A tuner's motor turns at 60 rpm and must drive a worm shaft at 6 rpm. Wanted: the driven gear, one a year.

Datum is the rear end of the worm shaft; distances run forwards from it.

1. Shaft: 10 mm in diameter, with a reamed cross hole for a 3 mm pin at 6 mm.
2. Pinion: 12 teeth, module 1, 20° pressure angle, profile shift +0.3. Its teeth lie between 11 and 21 mm.
3. Centre distance: 66 mm, fixed by dowels.
4. Torque on the shaft: up to 2 N m in tuning, both ways. The motor gives 1.06 N m, so a jam puts 10.6 N m on the shaft.
5. Room: a plate's edge passes 64 mm below the shaft's axis, and another plate starts at 25 mm. Nothing may stand out behind the shaft's end.
6. The teeth are greased and open to view. Play in the mesh should be small, since the drive reverses often.

Ten to one from a pinion of 12 teeth means 120 teeth. Module 1 gives the required 66 mm between centres only if the shifts cancel, so this wheel takes -0.3 against the pinion's +0.3. Its tip circle is then 121.4 mm, 3.3 mm clear of the plate below.

The force on the teeth is only 2 N m / 60 mm = 33 N in tuning, and 10.6 N m / 60 mm = 177 N in a jam. With a form factor of 0.4, the jam bends the tooth roots with 177 / (8 x 1 x 0.4) = 55 MPa. Plain C45 yields at about 275 MPa, so it is strong enough without hardening. The teeth are 8 mm wide, 1 mm less than the pinion at each side, which forgives a small error in position along the shaft. They are cut 0.06 mm thin for running play.

A hub, 24 mm across and 12 mm long, carries the pin hole on the rear side, where a punch reaches it. The hub lies far inside the tooth roots, so the hob runs out freely. Rim and 10.02 mm bore are turned in one set-up before hobbing, so the teeth run true.

Left open, the mesh can draw in a finger with up to 177 N, and no shape of this wheel prevents that. The tuner's designer is therefore asked for a fixed cover of clear polycarbonate, 2 mm thick, round the pinion and the wheel's rim, held by screws and with no gap wider than 4 mm. The wheel leaves room for it. In front, the sheet lies against the plate at 25 mm, so it clears the pinion by 25 - 2 - 21 = 2 mm and the wheel by 3 mm; behind, a sheet from 7 to 9 mm keeps the same gaps. Below, it lies on the plate's edge and clears the teeth by 3.3 - 2 = 1.3 mm. The cover's sides reach in to 50 mm from the shaft's axis, 8 mm inside the tooth roots, and leave the hub and its pin free. The teeth stay in view. The tuner must not run until the cover is on.

The model, in build123d:

```python
"""Gear wheel. The front face of its teeth lies on z = 0, 20 mm before the shaft's rear end, and z runs rearwards."""

import math
from collections import namedtuple
from build123d import *

PITCH = {3: 0.5, 4: 0.7, 5: 0.8, 6: 1, 8: 1.25, 12: 1.75}
RIVET_NUT_HEAD = 8
SLOT_GIVE = 2
CHAMFER = 0.5
PIN_D = 3
MODULE = 1
WHEEL_TEETH = 120
SHIFT = 0.3
BACKLASH = 0.06
GEAR_Y, GEAR_W, GEAR_HUB_D, GEAR_HUB_L, GEAR_BORE = 85, 8, 24, 12, 10.02
GEAR_PIN_Y = GEAR_Y + GEAR_W + GEAR_HUB_L / 2
Y = Vector(0, 1, 0)
Z = Vector(0, 0, 1)
UP = (Align.CENTER, Align.CENTER, Align.MIN)
SIDES = (-1, 1)


def on(at, out, x=None):
    """The place at a point whose z axis points along out."""
    return Plane(origin=at, x_dir=x, z_dir=out).location


def polar(r, angle):
    return r * math.cos(math.radians(angle)), r * math.sin(math.radians(angle))


Drilling = namedtuple("Drilling", "at along d depth kind", defaults=("through",))
GEAR_HOLES = [Drilling((0, GEAR_HUB_D / 2, GEAR_PIN_Y - GEAR_Y), -Y, PIN_D, GEAR_HUB_D, "reamed")]


def drill(holes):
    """Cuts the listed holes from the part that is being built; a slot runs along y."""
    for hole in holes:
        if hole.kind == "slot":
            with BuildSketch(on(hole.at, hole.along, Y)) as slot:
                SlotCenterToCenter(SLOT_GIVE, hole.d)
            extrude(slot.sketch, hole.depth, dir=hole.along, mode=Mode.SUBTRACT)
            continue
        with Locations(on(hole.at, hole.along)):
            Cylinder(hole.d / 2, hole.depth, align=UP, mode=Mode.SUBTRACT)
            if hole.kind == "sunk":
                Cone(RIVET_NUT_HEAD / 2, 0, RIVET_NUT_HEAD / 2, align=UP, mode=Mode.SUBTRACT)
            if hole.kind in ("blind", "socket"):
                core, deep = ((hole.d - PITCH[hole.d]) / 2, hole.depth + 3 * PITCH[hole.d]) if hole.kind == "blind" else (round(hole.d) / 2 - 0.1, hole.depth + 1)
                Cylinder(core, deep, align=UP, mode=Mode.SUBTRACT)
                with Locations((0, 0, deep)):
                    Cone(core, 0, point(2 * core), align=UP, mode=Mode.SUBTRACT)


def point(d):
    """Length of a 118 degree drill point."""
    return d / 2 / math.tan(math.radians(59))


def turned(*outline):
    """Half section of a round piece about z, from (diameter, z) corners."""
    with BuildSketch(Plane.XZ) as half:
        Polygon(*[(d / 2, z) for d, z in outline], align=None)
    return half.sketch


def toothed(teeth, module, shift, backlash):
    """Outline of an involute wheel, 20 degrees, with a tooth on +x."""
    pitch_r, angle = module * teeth / 2, math.radians(20)
    base, root, tip = pitch_r * math.cos(angle), pitch_r + module * (shift - 1.25), pitch_r + module * (shift + 1)
    involute = lambda a: math.tan(a) - a
    thick = module * (math.pi / 2 + 2 * shift * math.tan(angle)) - backlash
    half = lambda r: math.degrees(thick / 2 / pitch_r + involute(angle) - involute(math.acos(min(base / r, 1))))
    low = max(base, root)
    radii = (low, (low + tip) / 2, tip)
    with BuildLine() as tooth:
        for s in SIDES:
            ThreePointArc(*[polar(r, s * half(r)) for r in radii])
            if low > root:
                Line(polar(root, s * half(low)), polar(low, s * half(low)))
        Line(polar(tip, -half(tip)), polar(tip, half(tip)))
        Line(polar(root, half(low)), polar(root, 360 / teeth - half(low)))
    return Face(Wire([Rot(0, 0, k * 360 / teeth) * edge for k in range(teeth) for edge in tooth.edges()]))


with BuildPart() as wheel:
    extrude(toothed(WHEEL_TEETH, MODULE, -SHIFT, BACKLASH), GEAR_W, dir=Z)
    revolve(turned((0, GEAR_W), (GEAR_HUB_D, GEAR_W), (GEAR_HUB_D, GEAR_W + GEAR_HUB_L - CHAMFER), (GEAR_HUB_D - 2 * CHAMFER, GEAR_W + GEAR_HUB_L), (0, GEAR_W + GEAR_HUB_L)), Axis.Z)
    Hole(GEAR_BORE / 2)
    drill(GEAR_HOLES)

result = wheel.part
```
